Between the two wheels on each side of our combat robot there is an opening into the chain drive. Please design the panel that closes it; two are needed, one a side.

Take the point midway between the axles, at floor level, as datum. The axles are 104.8 mm ahead of and behind it, 75 mm up, and carry 150 mm tyres. Four posts end in one plane, 18 mm ahead and behind, at heights 40 and 110, each with an M4 thread. The floor plate (underside at 8) and the deck (top at 144) end in the same plane and are 90 mm wide there.

Stay between heights 4 and 146, because the robot also runs upside down, and within 9 mm outward of the posts, where the tyres' outer faces are. An opponent can push on the panel with 265 N. It comes off often, for chain tensioning.

The panel should cover the 90 mm ends of floor and deck and still keep off the tyres. I start from a rectangle 90 wide and 136 high, from 8 to 144, and cut an arc of 82 mm radius round each axle. That leaves 7 mm to the tyre and a waist about 45 mm wide.

It takes direct hits, so it is 6 mm polycarbonate, which flexes and returns. With 265 N midway between upper and lower posts, 70 mm apart, the bending moment is 4.6 N m. The waist's section of 273 mm³ then sees 17 MPa, well below yield. The outer face stays 3 mm inside the tyres'.

The outline and four holes are routed from sheet in one go. The M4 heads sit in flat seats 2.5 mm deep, which spread the clamping force without wedging the plastic. The panel is symmetrical front to rear, so one drawing serves both sides.

CAD program (build123d, mm):

```python
"""Side panel."""

from build123d import *

CLEAR = {3: 3.4, 4: 4.5, 5: 5.5, 6: 6.6, 8: 9.0}
CHAIN_PITCH = 9.525
AXLE_SPAN = 22  # links between the axles
WHEEL_D = 150
AXLE_Z = WHEEL_D / 2
FRONT_Y = 106.5
REAR_Y = FRONT_Y + AXLE_SPAN * CHAIN_PITCH
MID_Y = (FRONT_Y + REAR_Y) / 2
BASE_Z = 8
DECK_Z, PANEL_T = 138, 6
PANEL_SEAT = {3: (6.5, 2), 4: (8.5, 2.5)}  # diameter and depth of the flat seat that sinks a screw's head
SIDE_W = 90
SIDE_R = 82
STANDOFFS = [(MID_Y + dy, AXLE_Z + dz) for dy in (-18, 18) for dz in (-35, 35)]


def facing(origin, out, x_dir=None):
    """A place whose z points out of a face."""
    return Plane(origin=origin, x_dir=x_dir, z_dir=out).location


def at_level(points, z, out=1):
    return [facing((*tuple(p)[:2], z), (0, 0, out)) for p in points]


def side_panel_outline():
    with BuildSketch() as sketch:
        with Locations((0, BASE_Z)):
            Rectangle(SIDE_W, DECK_Z + PANEL_T - BASE_Z, align=(Align.CENTER, Align.MIN))
        with Locations((FRONT_Y - MID_Y, AXLE_Z), (REAR_Y - MID_Y, AXLE_Z)):
            Circle(SIDE_R, mode=Mode.SUBTRACT)
    return sketch.sketch


sketch = side_panel_outline()
screws = [(y - MID_Y, z) for y, z in STANDOFFS]
d = 4

with BuildPart() as sheet:
    extrude(sketch, PANEL_T, dir=(0, 0, 1))
    with Locations(at_level(screws, PANEL_T)):
        CounterBoreHole(CLEAR[d] / 2, PANEL_SEAT[d][0] / 2, PANEL_SEAT[d][1], PANEL_T)

result = sheet.part
```
